A drone's airspeed sensor needs still-air pressure, taken through the belly near the tail, and this fitting joins that point to a hose. The belly skin is 0.45 mm plastic with a 6 mm hole, and rises aft at about 15 degrees. The hose is soft silicone, 4 outside, also used on the sensor's 3 mm barbs; it arrives from ahead, level, with its axis about 8 above the skin's outer face at the hole. The aircraft cruises level but hovers nose up, often in rain, and trapped water would falsify the reading. There is no load beyond the hose's tug. Make 100 a year.

Anything proud of the skin would disturb the pressure, so the fitting ends in a plug that is flush with the belly. It is 7.7 across, for the passage inside it, and needs an 8 mm hole in the skin instead of the 6 mm one. That is asked of the belly's designer, and leaves 0.15 of glue all round. A 14 mm flange, 1.1 thick, follows the sloping skin inside and carries the bond.

From the plug a short post rises to a level spigot, 3.2 in diameter, which the soft hose grips. The spigot points forward. When the aircraft hovers nose up, forward is up, so rain in the fitting would have to climb to reach the hose.

The passage is 6 mm from the skin up to the spigot, and 1.5 in the spigot. At 2 mm it would be too narrow to drain: surface tension at a 2 mm hole can hold back 4 x 0.072 / (1000 x 9.81 x 0.002) = 0.015 m of water, or 144 Pa, where the pitot's whole head at the 16.5 m/s cruise is 167 Pa. Since the hose is closed at the sensor, water leaves only if air can rise past it. In an upright pipe that takes a width of 2 x 0.92 x (0.072 / (1000 x 9.81))^0.5 = 0.005 m, so a 6 mm passage can empty in level flight. It may also stay full, as a drinking straw does under a finger: while the hose is closed, the water's surface can hold at the mouth and let no air in. The passage is 0.009 m high, so that could falsify the reading by 1000 x 9.81 x 0.009 = 88 Pa. Wind and shaking should break the hold; try that with a wetted port and a closed hose before flying in rain. The spigot's 1.5 can by the first sum hold back 0.020 m, and the sensor closes the hose's other end. Water that does get into the hose therefore stays there, and must be blown out with the hose pulled off the sensor.

A sloped, curved flange with two crossing bores is awkward to machine but simple to print in nylon powder. It is painted, since its end shows in the belly.

The part in FreeCAD (millimetres):

```python
"""Static port. Bonded inside the belly, and flush in its hole. Its barb points forward, which is up in the hover, so that rain would have to climb to reach the hose.

Drawn in its place in the aircraft: the nose points to -y, +x is the port side, and z is measured up from the chord plane, which lies 27.9 above the belly's outer face at the hole.
"""

import math
import FreeCAD as App
import Part
from FreeCAD import Vector

SKIN = 0.45
SEAM = 0.15  # bond line between upper and lower skins, in the chord plane
GLUE = 0.15  # bond line between skin and frame
HEEL = 0.7  # height of a trailing edge as trimmed
THINNING = 0.7  # the skin's share of its thickness where the bevel of that edge begins
BELLY = 48
EDGE, BEVEL = 1.5, 1.5
# The stations around the port: x, y of the nose, chord, blend, and the belly's knee and back
BODY = [
    (0, -252, 643, 5, 164, 418),
    (51, -222, 613, 3, 134, 388),
    (100, -191, 532, 35, 103, 357),
]
STATIC_AT, STATIC_D, STATIC_BORE, STATIC_BARB = (45, 300), 8, 6, (9, -20)  # where the belly's pressure is the free air's, within 3% of the pitot's head from 0 to 12 deg; the skin's hole; the passage, wide enough for air to rise past water; the barb's length and z
ACROSS = Vector(1, 0, 0)
DOWN = Vector(0, 0, -1)


def poles(station):
    """The belly's control points from the knee to the trimmed edge, with z measured outward: the tail curve is the middle four."""
    x, y, chord, _, knee, back = station
    rest = chord - BEVEL - back
    outline = [(knee, BELLY), (back, BELLY), (back + 0.35 * rest, BELLY),
               (back + 0.65 * rest, (BELLY + EDGE) / 2), (chord - BEVEL, EDGE), (chord, min(EDGE / 2, HEEL))]
    return [Vector(x, y + along, z) for along, z in outline]


def inset(rows, wall):
    """The tail curves of all but the end rows, moved in, each in its own plane, so that the surface through them lies a wall further in."""
    moved = []
    for k in range(1, len(rows) - 1):
        row, new = rows[k], []
        for i in range(1, 5):
            p = row[i]
            before = (p - row[i - 1]).cross(ACROSS).normalize()
            after = (row[i + 1] - p).cross(ACROSS).normalize()
            inward = (before + after).normalize()
            steps = [rows[j][i] - p for j in (k - 1, k + 1)]
            slant = sum(min(math.hypot(1, s.dot(inward) / s.dot(ACROSS)), 2) for s in steps) / 2
            share = THINNING if i == 4 else 1
            new.append(p + inward * (wall * slant / inward.dot(before) * share))
        moved.append(new)
    return moved


def toward(row, other, distance):
    """The row carried along the surface toward another, into a plane that far from its own."""
    return [p + (q - p) * (distance / abs(q.x - p.x)) for p, q in zip(row, other)]


def section(row):
    """The belly's tail curve, closed along the chord plane."""
    points = [Vector(p.x, p.y, -p.z - SEAM / 2) for p in row]
    curve = Part.BezierCurve()
    curve.setPoles(points)
    start, end = points[0], points[-1]
    lid = Part.makePolygon([end, Vector(end.x, end.y, 0), Vector(start.x, start.y, 0), start])
    return Part.Wire([curve.toShape()] + lid.Edges)


def body_layer(depth):
    """The body around the port, below the chord plane and that far inside the skin's outer face."""
    inner, middle, outer = [poles(s) for s in BODY]
    blends = [s[3] for s in BODY]
    rows = [
        inner,
        toward(inner, middle, blends[0]),
        toward(middle, inner, blends[1]),
        middle,
        toward(middle, outer, blends[1]),
        toward(outer, middle, blends[2]),
    ]
    first, a, b, c = inset(rows, depth)
    b = [(p + q * 2 + r) * 0.25 for p, q, r in zip(a, b, c)]
    straight = Part.makeLoft([section(first), section(a)], True, True)
    crease = Part.makeLoft([section(a), section(b), section(c)], True, False)
    return straight.fuse(crease)


reach, z = STATIC_BARB
top = Vector(*STATIC_AT, z + 2.8)
barb = Vector(*STATIC_AT, z)
forward = Vector(0, -1, 0)

# Flange on the belly skin's inner face
inside = body_layer(SKIN + GLUE)
flange = Part.makeCylinder(STATIC_D / 2 + 3, 20, top, DOWN).common(inside)
flange = flange.cut(inside.translated(Vector(0, 0, 1.1)))

# Body of the port, flush with the skin's outer face
plug = Part.makeCylinder(STATIC_D / 2 - GLUE, 20, top, DOWN).common(body_layer(0))

port = flange.multiFuse([plug, Part.makeCylinder(1.6, reach, barb, forward)]).removeSplitter()
port = port.cut(Part.makeCylinder(0.75, reach, barb, forward))
port = port.cut(Part.makeCylinder(STATIC_BORE / 2, 20, Vector(*STATIC_AT, z + 1), DOWN))

result = port.removeSplitter()
Part.show(result)
```
